The flight controller of our drone needs a level place above the power wiring. The unit weighs 75 g, measures 94.5 x 44.3 mm and sits centred on a self-adhesive pad, its long side along x. The leads to its two short ends come up from below, so they need a way through there.

Four nylon posts, 9 mm across, stand at x ±68, y ±32 and take 2.9 mm tapping screws with heads 2.4 mm high. Their tops are z = 0. The body's top plate lies over the posts with its underside at z = 5, and nothing may touch it. A ring of signal wires runs round the outside at 87 mm radius and beyond. Loads are only the unit's weight, vibration and a hand pressing in plugs. One per drone, 100 a year.

Height decides the thickness. Between the posts and the top plate there are 5 mm, and the screw heads take 2.4, so the sheet may be 2.6 mm at most. I use 2 mm 6061-T6, which leaves 0.6 mm over the heads and is stiff enough for a hand pushing in a plug.

The outline is 148 x 76 mm with 6 mm corners. It reaches past the post holes, while its corners stay within 84 mm of the centre, inside the ring of wires.

Each short end has a notch 44 mm wide that begins at x = 50, less than 3 mm beyond the controller. The leads rise through it straight to their sockets. Beside each notch two arms, 16 mm wide, run out to the posts, with 3.4 mm holes for the screws.

A flat plate needs only laser cutting. Tumbling takes off the edges that would chafe the leads, and anodising finishes it.

The model, in CadQuery:

```python
"""Deck."""

import cadquery as cq

CLEAR = {2.5: 2.9, 3: 3.4, 4: 4.5, 5: 5.5, 6: 6.6, 8: 9}
PLATE_T = 2
POST_AT = (68, 32)
DECK_SIZE = (148, 76)
DECK_NOTCH = (50, 44)


def corners(x, y):
    return [(x, y), (-x, y), (-x, -y), (x, -y)]


notches = (
    cq.Workplane("XY")
    .pushPoints([(s * (DECK_NOTCH[0] + 20), 0) for s in (1, -1)])
    .box(40, DECK_NOTCH[1], PLATE_T, centered=(True, True, False))
    .edges("|Z")
    .fillet(5)
)

deck = (
    cq.Workplane("XY")
    .box(*DECK_SIZE, PLATE_T, centered=(True, True, False))
    .edges("|Z")
    .fillet(6)
    .cut(notches)
    .faces(">Z")
    .workplane(origin=(0, 0, PLATE_T))
    .pushPoints(corners(*POST_AT))
    .hole(CLEAR[3])
)

result = deck
```
